Something has to meet the tray when a small air cylinder pushes, and it must come off so that other tools can be fitted. It screws into the rod's end, which has an M3 x 0.5 thread 6 mm deep, and is locked there by a nut 2.3 mm thick and 7 mm across flats that lies against that end. The pushing face should be flat, at least 6 mm across, and no more than 9 mm ahead of the rod's end. It pushes straight, with up to 113 N, and takes up to 400 N when a load resting on it is lowered and stopped; side loads are kept off by the machine. It works indoors without paint or oil. This cylinder takes 5,000 a year, and the same piece on its sister models makes tens of thousands.

One headed piece in 304 is enough: the shank is extruded, the head upset and trimmed to a hexagon, and the thread rolled. At tens of thousands a year that beats turning a 7 mm hexagon down to M3.

The head is 7 mm across flats, the same spanner as the nut, and 2.5 mm high. Its flat face is 7 mm across and spreads 400 N at about 10 MPa. A smooth neck, 4.5 mm thick and 2.75 mm long, keeps the head clear of the nut for the two spanners, and a short cone takes it down to the thread.

The shank is 7.55 mm long: 0.25 mm of gap, 2.3 mm for the nut and 5 mm in the rod, which leaves 1 mm of the rod's thread unused. The face stands 7.8 mm ahead of the rod. In the M3 thread's stress area of about 5 mm², 400 N gives 80 MPa.

The part in CadQuery (millimetres):

```python
"""Tip bolt: z = 0 under its head, and z runs toward the pushing face. The rod's end lies at z = -5.3."""

import math
import cadquery as cq

LEAD_IN = 0.3  # chamfers where pieces go together
ROD_THREAD = 3  # M3 x 0.5
TIP_FLATS = 7
TIP_HEAD_H = 2.5
TIP_NECK_D = 4.5
TIP_NECK_L = 2.75
TIP_NECK_CONE = 0.3
TIP_NUT_GAP = 0.25  # keeps the nut off the thread's run-out, so that it jams against the rod
TIP_ENGAGED = 5
LOCK_NUT_H = 2.3
HEX_BLANK_D = 8.4  # before it is trimmed
HEX_CHAMFER_ANGLE = 30
TIP_SHANK_L = TIP_NUT_GAP + LOCK_NUT_H + TIP_ENGAGED


def hex_blank_profile(height):
    """Half the section of a hexagon's round blank, with both faces chamfered down to the flats."""
    flat, corner = TIP_FLATS / 2, HEX_BLANK_D / 2
    drop = (corner - flat) * math.tan(math.radians(HEX_CHAMFER_ANGLE))
    return [(0, 0), (flat, 0), (corner, drop), (corner, height - drop), (flat, height), (0, height)]


blank = (
    cq.Workplane("XZ")
    .polyline(hex_blank_profile(TIP_HEAD_H))
    .close()
    .revolve(360, (0, 0, 0), (0, 1, 0))
)
head = (
    cq.Workplane("XY")
    .polygon(6, TIP_FLATS / math.cos(math.pi / 6))
    .extrude(TIP_HEAD_H)
    .intersect(blank)
)

end = -TIP_NECK_L - TIP_SHANK_L
shank = (
    cq.Workplane("XZ")
    .moveTo(0, 0)
    .lineTo(TIP_NECK_D / 2, 0)
    .lineTo(TIP_NECK_D / 2, -TIP_NECK_L + TIP_NECK_CONE)
    .lineTo(ROD_THREAD / 2, -TIP_NECK_L)
    .lineTo(ROD_THREAD / 2, end + LEAD_IN)
    .lineTo(ROD_THREAD / 2 - LEAD_IN, end)
    .lineTo(0, end)
    .close()
    .revolve(360, (0, 0, 0), (0, 1, 0))
)

result = head.union(shank)
```
